Closes the open end of a 10 mm air cylinder and stops the piston there. Datum: the plug's outer face, which rests on a DIN 472 retaining ring; up is into the cylinder.

- The housing's mouth is 11 mm in diameter up to 1.0 mm. The 10 mm bore begins there, with a 30 degree lead.
- Seal: O-ring 8 × 1 mm.
- At the nominal end of stroke the piston's flat face stands at 3.89 mm. A boss on it, 5.9 mm in diameter, reaches down to 2.89 mm.
- The boss must land on a rubber disc, 6 mm in diameter and 1 mm thick, after 0.4 mm more. A firm stop must follow about 0.2 mm later.
- An air passage of 1 mm diameter enters the bore's wall, centred at 3.5 mm, and must stay open.
- Thrust: 63 N from air at 8 bar, or 210 N from the piston when a jaw is forced. Yearly need: 5,000.

The heights follow from the piston. The disc's face has to lie at 2.89 − 0.4 = 2.49 mm, so the well's floor is at 1.49 mm. The rim is the firm stop. At 3.3 mm it meets the piston's face 0.59 mm past the nominal end, just under 0.2 mm after the rubber.

The well is 6.5 mm wide, which takes the disc and lets the boss in. The rim's outer edge is chamfered by 0.3 mm, so air from the passage still gets in beside it.

The O-ring's groove has a root of 8.4 mm. That leaves 0.8 mm for a 1 mm cord, a squeeze of 20 %. The flange is 0.85 mm thick, so 0.15 mm stays free under the housing's step and the ring can always snap in.

I turn it from aluminium bar in one chucking, so that land, groove and well run true.

CAD program (CadQuery, mm):

```python
"""End plug."""

import math
import cadquery as cq

ENTRY = 0.3  # chamfer on the rim's outer edge
BORE, BORE_TOP = 10, 20.85
MOUTH_D = 11
RING_T = 1
RING_Z = 0.7
HEEL_X = 3.7
HEEL_Z = 4.2
SLOT_ANGLE = 22.5
STROKE = HEEL_X + HEEL_Z + (HEEL_Z - HEEL_X) * math.tan(math.radians(SLOT_ANGLE))
OVERTRAVEL = 0.4
LOWER_LAND = 1
UPPER_LAND = 0.9
SEAL_GROOVE_W = 1.9
MAGNET_H = 1.5
BOND_LINE = 0.05
BOSS_H = 1
WASHER_T = 0.8
BUFFER_T = 1
MAGNET_SHELF = LOWER_LAND + SEAL_GROOVE_W + UPPER_LAND
PISTON_H = MAGNET_SHELF + MAGNET_H + BOND_LINE
SHOULDER_Z = BORE_TOP - STROKE - BUFFER_T
PISTON_Z = SHOULDER_Z - WASHER_T - PISTON_H
PLUG_PLAY, PLUG_FLANGE, PLUG_H, PLUG_WELL_D = 0.08, 0.85, 3.3, 6.5  # its rim is the firm stop behind the closing buffer
PLUG_GROOVE_D = 8.4
PLUG_GROOVE_W = 1.3
PLUG_GROOVE_Z = 1.4
PLUG_Z = RING_Z + RING_T
PLUG_FLOOR = PISTON_Z - BOSS_H - OVERTRAVEL - BUFFER_T - PLUG_Z


def half_section(points):
    """Half the section of a round piece, as (radius, z)."""
    return cq.Workplane("XZ").polyline(points).close()


flange, r, root, well = (MOUTH_D - PLUG_PLAY) / 2, (BORE - PLUG_PLAY) / 2, PLUG_GROOVE_D / 2, PLUG_WELL_D / 2
groove_top = PLUG_GROOVE_Z + PLUG_GROOVE_W
plug = half_section([
    (0, 0), (flange, 0), (flange, PLUG_FLANGE), (r, PLUG_FLANGE), (r, PLUG_GROOVE_Z), (root, PLUG_GROOVE_Z), (root, groove_top),
    (r, groove_top), (r, PLUG_H - ENTRY), (r - ENTRY, PLUG_H), (well, PLUG_H), (well, PLUG_FLOOR), (0, PLUG_FLOOR),
]).revolve(360, (0, 0, 0), (0, 1, 0))

result = plug
```
